A spring balancer pulls on a robot's lower arm through a rod. Your part joins the rod to the pin in the arm.

Datum: the pin's axis, in the middle of the fork.

- Pin: 40 mm, fixed in the fork. Two bronze bushes run on it, 48 mm outside and 22 mm long each, pressed into your part from either side. Grease arrives between them.
- Fork: 57 mm between its cheeks; its floor is 49 mm from the pin's axis.
- Rod: 40 mm across, its shoulder 52 mm from the axis. From there an M24 x 2 stud reaches 26 mm toward the pin. It must not unscrew.
- Pull: 12 to 24 kN, always in tension. The part swings through about 180 degrees as the arm moves.

We build 300 a year.

The pull doubles and halves as the arm moves, but it never reverses and stays moderate, so the fork and the rod settle the shape more than strength does.

The eye is 90 mm across and 54 mm wide. That leaves 1.5 mm at each fork cheek and 4 mm to its floor. Beside the 48 mm bore, 21 mm of metal remains on either side: 24,000 / (2 x 21 x 54) = 11 MPa. The two bushes fill 44 mm of the width, and the 10 mm between them holds grease. Their pressure is 24,000 / (40 x 44) = 14 MPa.

A neck 52 mm wide runs down to the rod's shoulder and blends into the eye with 12 mm radii. Its M24 x 2 thread runs through into the bore, so no blind end is needed; the stud stops 2 mm short of it. An M6 set screw from the side bears on the stud and locks it.

I mill the eye from S355 flat bar, bore it for the bushes and blacken it.

CAD program (build123d, mm):

```python
"""Rod eye."""

import math
from typing import NamedTuple
from build123d import *

X, Y, Z, ORIGIN = Vector(1, 0, 0), Vector(0, 1, 0), Vector(0, 0, 1), Vector(0, 0, 0)
CUT = Mode.SUBTRACT
PITCH = {3: 0.5, 4: 0.7, 5: 0.8, 6: 1, 8: 1.25, 10: 1.5, 12: 1.75, 16: 2, 20: 2.5, 24: 2}  # M24 is fine
TAP_DRILL = {3: 2.5, 4: 3.3, 5: 4.2, 6: 5, 8: 6.8, 10: 8.5, 12: 10.2, 16: 14, 20: 17.5, 24: 22}
RUN = 0.1
LEAD = 0.5  # lead-in chamfers


class Bolts(NamedTuple):
    """A screwed joint: points on its face, the way to the heads, and the screws. through: the tapped wall, if they pass it."""
    points: list
    way: Vector
    size: int
    grip: float
    length: int
    through: float = 0

    @property
    def depth(self):
        return self.through or math.ceil(self.length - self.grip + 2 * PITCH[self.size])

    @property
    def drilled(self):
        return self.through or self.depth + math.ceil(2 * PITCH[self.size])

    def moved(self, place):
        return self._replace(points=[point(place, p) for p in self.points], way=heading(place, self.way))


class Seat(NamedTuple):
    """A machined bore: the middle of its mouth, the way out of it, its sizes and its lead-in."""
    mouth: Vector
    way: Vector
    d: float
    depth: float
    lead: float = LEAD


def at(origin, way=Z):
    """The place of a round piece whose Z points along way."""
    return Plane(origin, x_dir=Y if abs(way.X) > 0.9 else X, z_dir=way).location


def point(place, p=ORIGIN):
    return (place * Pos(p)).position


def heading(place, way):
    return point(place, way) - point(place)


def both(half, middle=0):
    return [middle - half, middle + half]


EYE = (90, 54, 52, 52)
BUSH = (48, 22)
EYE_THREAD = Bolts([-Y * EYE[2]], -Y, 24, 0, 26, 32)
EYE_LOCK = Bolts([Vector(0, 14 - EYE[2], EYE[1] / 2)], Z, 6, 0, 12, 16)


def figure(corners):
    """A polygon; a corner (u, v, radius) is rounded."""
    with BuildSketch() as sketch:
        turn = sum(a[0] * b[1] - b[0] * a[1] for a, b in zip(corners, [*corners[1:], corners[0]]))
        Polygon(*[c[:2] for c in corners][::1 if turn > 0 else -1], align=None)
        for u, v, radius in (c for c in corners if len(c) == 3):
            fillet(sketch.vertices().sort_by_distance((u, v))[0], radius)
    return sketch.sketch


def oblong(length, width, radius=0, middle=(0, 0)):
    corners = [(middle[0] + u * length / 2, middle[1] + v * width / 2) for u, v in ((-1, -1), (1, -1), (1, 1), (-1, 1))]
    return figure([(*c, radius) for c in corners] if radius else corners)


def prism(sketch, plane, start, end, taper=0, mode=Mode.ADD):
    """Extrudes a sketch between two heights above a plane."""
    return extrude(plane.offset(start) * sketch, abs(end - start), plane.z_dir * (1 if end > start else -1), taper=taper, mode=mode)


def turned(profile, origin=ORIGIN, way=Z, mode=Mode.ADD):
    """Revolves a profile of (radius, height) about a line."""
    return revolve(at(origin, way) * (Plane.XZ * figure(profile)), Axis(origin, way), mode=mode)


def lathed(*profile):
    with BuildPart() as part:
        turned(profile)
    return part.part


def seat(*seats):
    mouths = [[(s.d / 2, -s.lead), (s.d / 2 + s.lead, 0)] if s.lead else [(s.d / 2, 0)] for s in seats]
    add([at(s.mouth, s.way) * lathed((0, 0), (0, -s.depth), (s.d / 2, -s.depth), *mouth) for s, mouth in zip(seats, mouths)], mode=CUT)


def tap(*joints):
    holes = []
    for b in joints:
        r, core = b.size / 2, TAP_DRILL[b.size] / 2
        hole = lathed((0, 0), (r, 0), (r, -b.depth), *([] if b.through else [(core, -b.depth), (core, -b.drilled)]), (0, -b.drilled))
        holes += [at(p, b.way) * hole for p in b.points]
    add(holes, mode=CUT)


EYE_SEAT = Seat(Z * EYE[1] / 2, Z, BUSH[0], EYE[1])


def eye_outline():
    with BuildSketch() as sketch:
        Circle(EYE[0] / 2)
        add(oblong(EYE[3], EYE[2], 2, (0, -EYE[2] / 2)))
        fillet([v for v in sketch.vertices() if abs(abs(v.X) - EYE[3] / 2) < RUN and v.Y > -EYE[0] / 2], 12)
    return sketch.sketch


with BuildPart() as eye:
    prism(eye_outline(), Plane.XY, *both(EYE[1] / 2))
    seat(EYE_SEAT, EYE_SEAT._replace(mouth=-EYE_SEAT.mouth, way=-Z))
    tap(EYE_THREAD, EYE_LOCK)

result = eye.part
```
